A light sunshade on a greenhouse robot rests on two sloping arms, each hinged by a bolt to an upright post. This strut props one arm from below so that it cannot swing down. It takes an M6 bolt at each end: the lower in the post, the upper in the arm, 121 mm to the side and 190 mm higher. A shim brings both seats into one plane. The shade's weight and a 10 N touch at the arm's tip press the strut with about 55 N along its length. It stands in damp air and sun; 20 are needed each year.

Both bolts seat in one plane, so a flat strip does it with no fold: 1.2 mm DC01, laser-cut and powder coated white. It is 25 mm wide, with two 6.6 mm holes √(121² + 190²) = 225 mm apart and rounded corners, because it hangs at head height for someone bending to the bed. Five slots of 22 x 6.6 mm lie between the holes.

A thin strip under pressure fails by buckling, not by stress. Beside a slot 18.4 mm of width remains, which gives 2.65 mm⁴. With free ends it buckles at π² x 210,000 x 2.65 / 225² = 108 N, twice the 55 N expected. Tight bolts help further, but nobody should hang on the shade.

The model, in FreeCAD:

```python
"""Brace."""

import math
import FreeCAD as App
import Part
from FreeCAD import Vector

CLEAR = {2: 2.4, 2.5: 2.9, 3: 3.4, 4: 4.5, 5: 5.5, 6: 6.6, 8: 9, 10: 11}
BODY_W = 280
ANGLE_W, ANGLE_T, POST_T, SLOT_L, SLOT_PITCH = 25, 1.2, 2, 22, 40
POST_SLOT_Z = 398
PIVOT_Z = 1100
POST_X = BODY_W / 2 + POST_T - ANGLE_W / 2
BRACE_Z, BRACE_ON_ARM = POST_SLOT_Z + 14 * SLOT_PITCH, 130
ARM_SLOPE = 21.5
BRACE_TOP = (POST_X - BRACE_ON_ARM * math.cos(math.radians(ARM_SLOPE)), PIVOT_Z + BRACE_ON_ARM * math.sin(math.radians(ARM_SLOPE)))
BRACE_L = math.dist(BRACE_TOP, (POST_X, BRACE_Z))


def slab(length, width, thickness, corner, radius):
    plate = Part.makeBox(length, thickness, width, corner)
    corners = [e for e in plate.Edges if e.BoundBox.YLength > thickness / 2]
    return plate.makeFillet(radius, corners)


def slot(x, length, width, depth):
    r = width / 2
    h = length / 2 - r
    a, b = Vector(x - h, 0, -r), Vector(x + h, 0, -r)
    c, d = Vector(x + h, 0, r), Vector(x - h, 0, r)
    outline = Part.Wire([
        Part.LineSegment(a, b).toShape(),
        Part.Arc(b, Vector(x + h + r, 0, 0), c).toShape(),
        Part.LineSegment(c, d).toShape(),
        Part.Arc(d, Vector(x - h - r, 0, 0), a).toShape(),
    ])
    return Part.Face(outline).extrude(Vector(0, depth, 0))


def make_brace():
    piece = slab(BRACE_L + ANGLE_W - 4, ANGLE_W, ANGLE_T, Vector(-ANGLE_W / 2 + 2, 0, -ANGLE_W / 2), 10)
    slots = [slot(BRACE_L / 2 + k * SLOT_PITCH, SLOT_L, CLEAR[6], ANGLE_T) for k in range(-2, 3)]
    holes = [Part.makeCylinder(CLEAR[6] / 2, ANGLE_T, Vector(x, 0, 0), Vector(0, 1, 0)) for x in (0, BRACE_L)]
    return piece.cut(slots + holes)


result = make_brace()
Part.show(result)
```
